- Front of a drone's tilting camera: it holds the lens module and shades and guards the glass.
- Datum: the pitch axis, at the camera's middle; y rearward, z up, mm.
- Camera body: open at y -10, from z -11.3 to 5.8 inside. Its round cheeks are 29 apart and reach forward to y -13 on both sides.
- Lens module: axis at z -3. Its Ø12 collar seats facing forward at y -12, a Ø9.5 barrel reaches 4.6 ahead of that, and a 12 x 12 holder follows behind.
- The ground is 28 below the axis and the mounting can sink by 1.8, so nothing may lie more than 25 from the axis.
- The camera weighs about 30 g and is balanced on its axis; keep weight at the front low.
- Outdoors, sun and grass. 5,000 a year.

The hood sets the lens's position and is the first thing to touch grass, so it is one moulding in black PC-ABS that is glued to the body.

It is 28.7 mm wide to slip between the cheeks. A spigot 2 mm long enters the body's mouth with 0.15 mm above and below, which lines the two up while the glue sets.

From behind, a recess 26 x 14.7 mm takes the collar and ends at y -12, where the collar seats. A Ø9.75 mm bore guides the barrel. Ahead of it the opening flares from 13 to about 20 mm wide, so that the rim keeps out of the picture.

The rim stands at y -22 on top, some 4 mm ahead of the barrel at lens height, and leans back 3 mm to its lower lip. Its farthest point is 22.8 mm from the axis. A tapered pocket on each side takes out plastic that would add weight and sink marks.

The model, in FreeCAD:

```python
"""Camera hood."""

import math
import FreeCAD as App
import Part
from FreeCAD import Vector

DRAFT = 1
BOND = 0.25
CAMERA_HALF = 14.5
CAMERA_TOP = 7
CAMERA_FLOOR = -12.5
HOOD_JOINT = -10
HOOD_RIM = -22
LENS_DROP = -3
HOOD_RAKE = 3  # the rim leans back to its lower lip
LENS_SEAT = HOOD_RIM + 10
FORE = Vector(0, -1, 0)
SIDES = (1, -1)


def lean(depth, angle=DRAFT):
    return depth * math.tan(math.radians(angle))


def pad(size, radius, centre):
    """A rounded rectangle across y, sized in x and z."""
    arcs = []
    for x, z, start in ((1, -1, -90), (1, 1, 0), (-1, 1, 90), (-1, -1, 180)):
        middle = centre + Vector(x * (size[0] / 2 - radius), 0, z * (size[1] / 2 - radius))
        angles = [math.radians(start + turn) for turn in (0, 45, 90)]
        arcs.append([middle + Vector(math.cos(a), 0, math.sin(a)) * radius for a in angles])
    edges = []
    for k, arc in enumerate(arcs):
        edges.append(Part.Arc(*arc).toShape())
        edges.append(Part.LineSegment(arc[2], arcs[(k + 1) % 4][0]).toShape())
    return Part.Wire(edges)


def drawn(size, radius, centre, length):
    """Extrudes a rounded rectangle forward with draft."""
    inset = lean(length)
    end = pad([s - 2 * inset for s in size], radius - inset, centre + FORE * length)
    return Part.makeLoft([pad(size, radius, centre), end], True, True)


def outline(half, y):
    """A wire that is symmetric about x = 0, from the corners (x, z, blend) of one half, anticlockwise."""
    corners = [*half, *((-x, z, r) for x, z, r in reversed(half))]
    points = [Vector(x, y, z) for x, z, _ in corners]
    ends = []
    for k, p in enumerate(points):
        ways = [q - p for q in (points[k - 1], points[(k + 1) % len(points)])]
        ends.append([p + w * (min(corners[k][2], 0.45 * w.Length) / w.Length) for w in ways])
    edges = []
    for k, p in enumerate(points):
        blend = Part.BezierCurve()
        blend.setPoles([ends[k][0], p, ends[k][1]])
        edges.append(blend.toShape())
        edges.append(Part.LineSegment(ends[k][1], ends[(k + 1) % len(points)][0]).toShape())
    return Part.Wire(edges)


def hood_hollow():
    # The lens's seat and bore, and a pocket at each side
    seat = Vector(0, HOOD_JOINT + 2, (CAMERA_TOP + CAMERA_FLOOR) / 2)
    parts = [
        drawn((2 * CAMERA_HALF - 3, CAMERA_TOP - CAMERA_FLOOR - 4.8), 2, seat, HOOD_JOINT + 2 - LENS_SEAT),
        Part.makeCylinder((9.5 + BOND) / 2, 3, Vector(0, LENS_SEAT, LENS_DROP), FORE),
    ]
    for s in SIDES:
        parts.append(Part.makeLoft([
            pad((5, 13), 1.2, Vector(s * 10.2, LENS_SEAT, -2.6)),
            pad((3, 11), 1.2, Vector(s * 11, HOOD_RIM + 4, -1.9)),
        ], True, True))
    return parts


half = CAMERA_HALF - 0.15
hood = Part.makeLoft([
    outline([(half, CAMERA_FLOOR, 1.5), (half, CAMERA_TOP, 1)], HOOD_JOINT),
    outline([(half - 1.5, CAMERA_FLOOR + 0.2, 8), (half - 0.2, CAMERA_TOP - 1, 1.5)], HOOD_RIM),
], True, False)
spigot = Part.makeBox(
    2 * (half - 0.1), 2, CAMERA_TOP - CAMERA_FLOOR - 2 * 1.35,
    Vector(-half + 0.1, HOOD_JOINT, CAMERA_FLOOR + 1.35),
)
mouth = Part.makeLoft([
    outline([(6.5, LENS_DROP - 6, 5), (6.5, LENS_DROP + 6, 4)], HOOD_RIM + 7),
    outline([(9.4, CAMERA_FLOOR + 1.7, 6), (10, CAMERA_TOP - 2.3, 2.5)], HOOD_RIM),
], True, False)
rake = Part.Face(Part.makePolygon([
    Vector(-CAMERA_HALF, y, z)
    for y, z in (
        (HOOD_RIM, CAMERA_TOP),
        (HOOD_RIM - 1, CAMERA_TOP),
        (HOOD_RIM - 1, CAMERA_FLOOR - 1),
        (HOOD_RIM + HOOD_RAKE, CAMERA_FLOOR - 1),
        (HOOD_RIM, CAMERA_TOP),
    )
])).extrude(Vector(2 * CAMERA_HALF, 0, 0))

result = hood.fuse(spigot).removeSplitter()
for tool in [mouth, *hood_hollow(), rake]:
    result = result.cut(tool)
Part.show(result)
```
